- Layer of a toothed rotor core in a 200-step motor. Two cores, each 13.5 mm long, sit on one shaft and face opposite ways. Datum: shaft axis.
- Each core needs 50 teeth, and the cores must stand half a tooth pitch apart.
- Stator: 48 mm bore, teeth with 1.2 mm tips; air gap 0.09 mm after the core is ground.
- Shaft: ground knurl crests at 20.08 mm. Each core has a keyway 3.175 mm wide with its floor 8.4 mm from the axis; the two keyways are 90° apart.
- The press tool needs holes for pins, to set the cores' angle exactly.
- Torque: 1.9 N m a core.
- Inertia of both cores: at most 880 g cm².
- Sheets must hold together as a core before pressing.
- Yearly need: 1,560,000.

Fifty teeth put 12.5 pitches into a quarter turn. With the keyways 90° apart, one sheet with one tongue therefore gives both cores and their half-pitch offset. The tongue lies in line with a tooth, so the sheet also works turned over.

It is stamped from 0.5 mm electrical steel in a progressive die. The diameter is drawn as ground, 47.82 mm, and grooves 1.8 mm wide at the rim leave 1.2 mm tooth tips. Stamped to that size, the core would have nothing left to grind, so the die must cut the rim to 48.02 mm, which leaves 0.1 mm a side.

The 20 mm bore presses on the crests with about 0.08 mm of interference and carries the torque. The tongue is 3.05 mm wide and stops 0.4 mm above the keyway's floor, so it guides without jamming.

Without holes, the two cores would have about 930 g cm². Eight of 6.8 mm on a 33 mm circle bring that to about 765 and take the tool's pins. Four half-shear pegs between them lock the sheets.

The part in CadQuery (millimetres):

```python
"""Rotor sheet, its rim drawn at the size to which the core is ground."""

import math
import cadquery as cq

SHEET_T = 0.5
ROTOR_TEETH = 50
BORE_D = 48
AIR_GAP = 0.09
GROOVE_W, GROOVE_DEPTH, GROOVE_FLANK = 1.8, 1.2, 15  # between the teeth of stator and rotor, which widen toward their roots
PEG_D = 2
PEG_H = 0.25
PEG_GRIP = 0.02
CORE_BORE = 20
TONGUE_W, TONGUE_AT = 3.05, 8.8  # the key that is punched in the core's bore
FIXTURE_D, FIXTURE_CIRCLE = 6.8, 33
TOOTH_PITCH = 360 / ROTOR_TEETH
ROTOR_D = BORE_D - 2 * AIR_GAP


def tan(degrees):
    return math.tan(math.radians(degrees))


def polar(radius, degrees):
    return radius * math.cos(math.radians(degrees)), radius * math.sin(math.radians(degrees))


def rotor_groove():
    """The gap between two teeth of the rotor."""
    root, rim = ROTOR_D / 2 - GROOVE_DEPTH, ROTOR_D / 2 + GROOVE_DEPTH
    lean = GROOVE_DEPTH * tan(GROOVE_FLANK)
    return (
        cq.Workplane("XY")
        .polyline([(root, lean - GROOVE_W / 2), (rim, -lean - GROOVE_W / 2), (rim, lean + GROOVE_W / 2), (root, GROOVE_W / 2 - lean)])
        .close()
        .extrude(SHEET_T)
    )


FIXTURE_HOLES = [polar(FIXTURE_CIRCLE / 2, 22.5 + 45 * k) for k in range(8)]
ROTOR_PEGS = [polar(FIXTURE_CIRCLE / 2, 45 + 90 * k) for k in range(4)]


def core_bore():
    """The bore with its tongue, which lies in line with a tooth."""
    tongue = (
        cq.Workplane("XY")
        .box(CORE_BORE / 2, TONGUE_W, SHEET_T, centered=(False, True, False))
        .translate((TONGUE_AT, 0, 0))
    )
    return cq.Workplane("XY").circle(CORE_BORE / 2).extrude(SHEET_T).cut(tongue)


def rotor_blank():
    """One sheet serves both cores. Their keyways are a quarter turn apart, which is twelve and a half teeth, and the sheet is the same either way up."""
    groove = rotor_groove().val()
    grooves = (
        cq.Workplane("XY")
        .polarArray(0, TOOTH_PITCH / 2, 360, ROTOR_TEETH)
        .eachpoint(lambda loc: groove.moved(loc))
    )
    fixture_holes = cq.Workplane("XY").pushPoints(FIXTURE_HOLES).circle(FIXTURE_D / 2).extrude(SHEET_T)
    return (
        cq.Workplane("XY")
        .circle(ROTOR_D / 2)
        .extrude(SHEET_T)
        .cut(grooves)
        .cut(core_bore())
        .cut(fixture_holes)
    )


peg_holes = cq.Workplane("XY").pushPoints(ROTOR_PEGS).circle(PEG_D / 2).extrude(PEG_H)
pegs = (
    cq.Workplane("XY")
    .workplane(offset=SHEET_T)
    .pushPoints(ROTOR_PEGS)
    .circle((PEG_D + PEG_GRIP) / 2)
    .extrude(PEG_H)
)

result = rotor_blank().cut(peg_holes).union(pegs)
```
